This tray carries a motor driver board on a flat wooden sheet and keeps its soldered underside off anything that conducts. The board is 110 x 165 mm and 1.6 thick; from its middle, M3 holes lie at x = ±50 and y = -77, 0 and 77, and solder tails stand about 3 mm below it. Users push plugs in by thumb, with some 30 N, mostly in two rows near x = -41 and 21 and along the edge at y = -76, and eight bare spots may be touched from below, at (x, y) = (-42, -45.5), (-42, 29), (21, -68), (21, -45.5), (21, 4.5), (44, 38), (-12, 41) and (0, 71). Three are needed a year, for a dry indoor bench.

An insulating box for one board, three times a year, is a print. PETG on its floor with light infill does it.

The tray has the board's outline, so the two edges line up. Floor and walls are 2 mm thick, and the total height of 7.4 leaves 5.4 mm under the board, 2.4 more than the solder tails need.

Six round bosses of 9 mm carry heat-set M3 inserts, since the board comes off for repair and threads cut in plastic would wear. Their holes run 5.5 mm deep, past the ends of short screws.

Screws at the edges alone would let the board bend under a thumb, and bending cracks solder joints. Eight 5 mm props therefore rise to the board's underside at the bare spots, so the push goes straight down into the sheet.

The part in CadQuery (millimetres):

```python
"""Board tray."""

import cadquery as cq

INSERT_L, INSERT_D = {2: 4, 3: 4, 5: 6, 6: 8}, {2: 3, 3: 4, 5: 6.4, 6: 8}  # heat-set inserts: length and seat
DRIVER_SIZE = (110, 165)
DRIVER_R = 3
BOARD_TRAY_H = 7.4
BOARD_TRAY_WALL = 2
DRIVER_SCREWS = [(x, y) for x in (-50, 50) for y in (-77, 0, 77)]
DRIVER_PROPS = [(-42, -45.5), (-42, 29), (21, -68), (21, -45.5), (21, 4.5), (44, 38), (-12, 41), (0, 71)]


def pad(width, length, z, r):
    """A pad between the given heights, its upright corners rounded by r."""
    return (
        cq.Workplane("XY", origin=(0, 0, z[0]))
        .box(width, length, z[1] - z[0], centered=(True, True, False))
        .edges("|Z")
        .fillet(r)
    )


def rounds(spots, d, length):
    """Round bosses standing on the XY plane."""
    return cq.Workplane("XY").pushPoints(spots).circle(d / 2).extrude(length)


def insert_holes(body, plane, spots, size, depth):
    """Seats for heat-set inserts, with the screw's way running on to depth."""
    return (
        body.copyWorkplane(plane)
        .pushPoints(spots)
        .cboreHole(size + 0.3, INSERT_D[size], INSERT_L[size], depth)
    )


width, length = DRIVER_SIZE
part = (
    pad(width, length, (0, BOARD_TRAY_H), DRIVER_R)
    .cut(pad(width - 2 * BOARD_TRAY_WALL, length - 2 * BOARD_TRAY_WALL, (BOARD_TRAY_WALL, BOARD_TRAY_H), 1))
    .union(rounds(DRIVER_SCREWS, 9, BOARD_TRAY_H))
    .union(rounds(DRIVER_PROPS, 5, BOARD_TRAY_H))
)

result = insert_holes(part, cq.Workplane("XY", origin=(0, 0, BOARD_TRAY_H)), DRIVER_SCREWS, 3, 5.5)
```
